An axle for one planet gear of a small plastic gearbox. Take depths from the rear face of the front plate.

- The front plate is 2.5 mm thick, with a reamed 3 mm hole that is open at the front.
- The rear wall starts at depth 10.7 and is 3 mm thick, also with a reamed 3 mm hole. A cap partly covers it behind.
- Between them turn a gear, 8 mm wide with a 3.1 mm bore, and a 0.5 mm plastic washer that lies against the wall.
- The gear must stay behind depth 1.2, where a neighbouring lip ends, and needs a little end float.
- The gear pushes sideways with 86 N at most.
- The pin goes in by hand during assembly and must not be able to come out afterwards.
- Make 15 a year.

Both holes are 3 mm and the front one is open, so a plain pin could wander out forwards. A collar, 6 mm across and 1.8 long, solves that: it is trapped between the front plate and the gear. It also gives the gear a smooth thrust face, 0.6 mm behind the lip. What remains of the space is 10.7 − 1.8 − 8 − 0.5 = 0.4 mm of float.

The pin is 2.98 mm across, so it pushes into standard reamed holes by hand. It fills the plate's 2.5 mm and enters the wall by 2.6 mm. Taken as a beam between the middles of its two seats, 13.25 mm apart, it sees 282 N mm, or 109 MPa. Stainless 303 carries that, and turns cleanly.

Journal and collar are turned from one bar in the same chucking, so they run true to each other. The nose is turned in a second. Both ends are chamfered 0.3 mm.

The model, in build123d:

```python
"""Planet pin. The collar is shut in between plate and planet, and is the planet's thrust face. Origin at the collar's front."""

from build123d import *

GAP = 0.3  # chamfer on both ends
PLANET_FACE = 8
PLANET_PIN_D = 3
PIN_UNDER = 0.02  # the push fit's clearance comes off the pin
PIN_COLLAR = (6, 1.8)  # keeps the pin between plate and planet
THRUST_WASHER = (3.2, 7, 0.5)
PLATE_T = 2.5
WALL_T = 3
PIN_JOURNAL = PLANET_FACE + THRUST_WASHER[2] + WALL_T
BOTTOM = (Align.CENTER, Align.CENTER, Align.MIN)
TOP = (Align.CENTER, Align.CENTER, Align.MAX)

r = (PLANET_PIN_D - PIN_UNDER) / 2
with BuildPart() as pin:
    Cylinder(r, PLATE_T, align=TOP)
    Cylinder(PIN_COLLAR[0] / 2, PIN_COLLAR[1], align=BOTTOM)
    Cylinder(r, PIN_COLLAR[1] + PIN_JOURNAL, align=BOTTOM)
    ends = pin.edges().filter_by(GeomType.CIRCLE).group_by(Axis.Z)
    chamfer(ends[0] + ends[-1], GAP)

result = pin.part
```
